This part carries every other part of a 270 g line-following robot. We need 1,000 a year. Datum: axle line y = 0, centreline x = 0, nose toward -y.

- Two motor brackets with M3 threads: x ±15.5, ±26.7, ±37.9; y ±10.
- Controller standoffs, M3: x ±25.5; y -26 and -43.
- Gate-sensor bracket, M3: x ±10, y -111.8.
- Line-sensor board below, M2: x ±35, y -118.2. Its row of plugs, 28 x 2.5 mm, rises through at x -17.8 to 10.2, y -119.4.
- Two snap-in casters, 12.5 mm tubes made to grip a 3 mm sheet: x ±46.5, y -115.7.
- Battery, 24.5 mm deep, centred at y -74.7, held by a 2.5 mm strap.
- Tyres: inner faces at x ±48.5, radius 20.5 mm.
- Load: 50 N down on the battery, carried by axle and casters.
- Mass at most 70 g; within 140 x 175 mm. Indoor use.

The casters settle the thickness: 3 mm. In aluminium a plate of this outline would weigh about 102 g, so I use acrylic at about 45 g. It is laser cut in one pass, and coloured sheet needs no finish.

Beside the tyres the edge stays at x ±45.4, 3.1 mm clear. M3 holes are 3.2 mm and M2 holes 2.2 mm. The caster holes are 12.7 mm, which leaves the tubes room to go oval as they snap in. A 42 x 4.2 mm slot passes the plugs, and two 6 x 2.5 mm slots take the strap.

The 50 N load puts 17.7 N on the axle. At y -68 the strip between the inner side slots has 35 mm of loaded material: 17.7 x 68/(35 x 3²/6) = 23 MPa, against about 70 MPa at break. Sharp cut-out corners raise that locally, so a press test is due. The other slots, arrow cuts and spare holes serve no listed neighbour.

The model, in CadQuery:

```python
"""Chassis plate."""

import cadquery as cq

SIDES = (1, -1)  # left, right
M2_CLEAR = 2.2
M3_CLEAR = 3.2
PLATE_T = 3
PLATE_EDGE = [(0, -133.2), (3, -130.1), (9.2, -130.1), (10.3, -131.2), (10.3, -132.9), (11.5, -131.4), (23, -131.4), (28.8, -133.3), (37.7, -133.3),
              (44.7, -126.7), (53.4, -126.7), (60, -113.6), (60, -100.5), (56.2, -96.5), (50.6, -96.5), (45.4, -91.4), (45.4, -84.5), (41, -74),
              (41, -63.6), (45.4, -53), (45.4, -46), (50.6, -41), (56, -41), (60, -37), (60, -31), (56, -27.3), (50.6, -27.3), (45.4, -22),
              (45.4, 18.3), (42, 21.5), (35, 21.5), (30, 18), (15, 18), (11, 15.2), (1.8, 15.2), (0, 18)]
FLANK_X, FLANK_W, FLANK_TIP = (31.6, 39.2), 3.1, 3
FLANK_LINE = [(0, -46.2), (0, -53), (-4.5, -63.6), (-4.5, -74), (0, -84.5), (0, -91.4)]
EAR_Y = -34.2
EAR_SLOT = [(54.9, 0), (54.9, 0.8), (53.9, 1.8), (48.4, 1.8), (44.8, 5.4), (44.4, 7.5), (46.4, 7.1), (49.4, 4.1), (54.9, 4.1), (57.2, 1.8), (57.2, 0)]
VEE_Y, VEE_PITCH, VEE_COUNT = -49.8, 27.6, 3
VEE = [(0, 0), (7.8, 15.7), (6.2, 14.8), (4.8, 15.6), (0, 6)]
TAIL_ARROWS = [(5.2, 5, 4.4), (11, 3.7, 3.4)]
TIE_SLOT_Y, TIE_SLOT = (-57.5, -87.8), (6, 2.5)
NOSE_SLOTS, NOSE_SLOT_TIP = [(-118.8, 42, 4.2), (-125, 40, 3.6)], 2  # y, length, width
SPARE_HOLES = [(8.6, -17, 3.2), (24.5, -19, 3.2), (8.6, -68, 3.2), (24.5, -101.3, 3.2), (38.9, -101.3, 3.2),
               (47.4, -99.2, 2.7), (56.1, -109.6, 2.7), (51.8, -104.4, 6.2), (35, -126, 2.2)]
MB_SCREW_X, MB_SCREW_PITCH, MB_SCREW_Y = 15.5, 11.2, 10  # clearance holes here; the threads are in the motor brackets
MB_SCREWS = [(MB_SCREW_X + k * MB_SCREW_PITCH, s * MB_SCREW_Y) for k in range(3) for s in SIDES]
SB_Y = -107
SB_SCREW_X = 10
SB_SCREW_Y = -4.8
CASTER_X = 46.5
CASTER_Y = -115.7
CASTER_HOLE_D = 12.7  # it leaves the tube room to go oval while the barbs pass
BAR_Y = -122
BAR_SCREW_X = 35
BAR_SCREW_Y = 3.8
CARRIER_Y = -34.5
CARRIER_SCREW_X = 25.5
CARRIER_SCREW_Y = 8.5


def symmetric(half):
    """A half outline, closed by its mirror image in x."""
    return half + [(-x, y) for x, y in reversed(half) if x]


def pointed_slot(y, length, width, tip):
    return symmetric([(length / 2 - tip, y - width / 2), (length / 2, y), (length / 2 - tip, y + width / 2)])


plate = cq.Workplane("XY").polyline(symmetric(PLATE_EDGE)).close().extrude(PLATE_T)

cuts = [pointed_slot(*slot, NOSE_SLOT_TIP) for slot in NOSE_SLOTS]
cuts += [[(x, y + VEE_Y - k * VEE_PITCH) for x, y in symmetric(VEE)] for k in range(VEE_COUNT)]
cuts += [[(-w / 2, y), (w / 2, y), (0, y + l)] for y, w, l in TAIL_ARROWS]
for s in SIDES:
    cuts.append([(s * x, EAR_Y + y) for x, y in EAR_SLOT[1:-1] + [(x, -y) for x, y in EAR_SLOT[-2:0:-1]]])
    for x0 in FLANK_X:
        outer, inner = [[(s * (x0 + x + t * FLANK_W / 2), y) for x, y in FLANK_LINE] for t in SIDES]
        cuts.append([(s * x0, FLANK_LINE[0][1] + FLANK_TIP), *outer, (s * x0, FLANK_LINE[-1][1] - FLANK_TIP), *inner[::-1]])
for cut in cuts:
    plate = plate.polyline(cut).close().cutBlind(PLATE_T)

plate = plate.pushPoints([(0, y) for y in TIE_SLOT_Y]).slot2D(*TIE_SLOT).cutBlind(PLATE_T)

holes = SPARE_HOLES + [(x, y, M3_CLEAR) for x, y in MB_SCREWS]
holes += [(CARRIER_SCREW_X, CARRIER_Y + t * CARRIER_SCREW_Y, M3_CLEAR) for t in SIDES]
holes += [(SB_SCREW_X, SB_Y + SB_SCREW_Y, M3_CLEAR), (BAR_SCREW_X, BAR_Y + BAR_SCREW_Y, M2_CLEAR), (CASTER_X, CASTER_Y, CASTER_HOLE_D)]
for x, y, d in holes:
    plate = plate.pushPoints([(x, y), (-x, y)]).circle(d / 2).cutBlind(PLATE_T)

result = plate
```
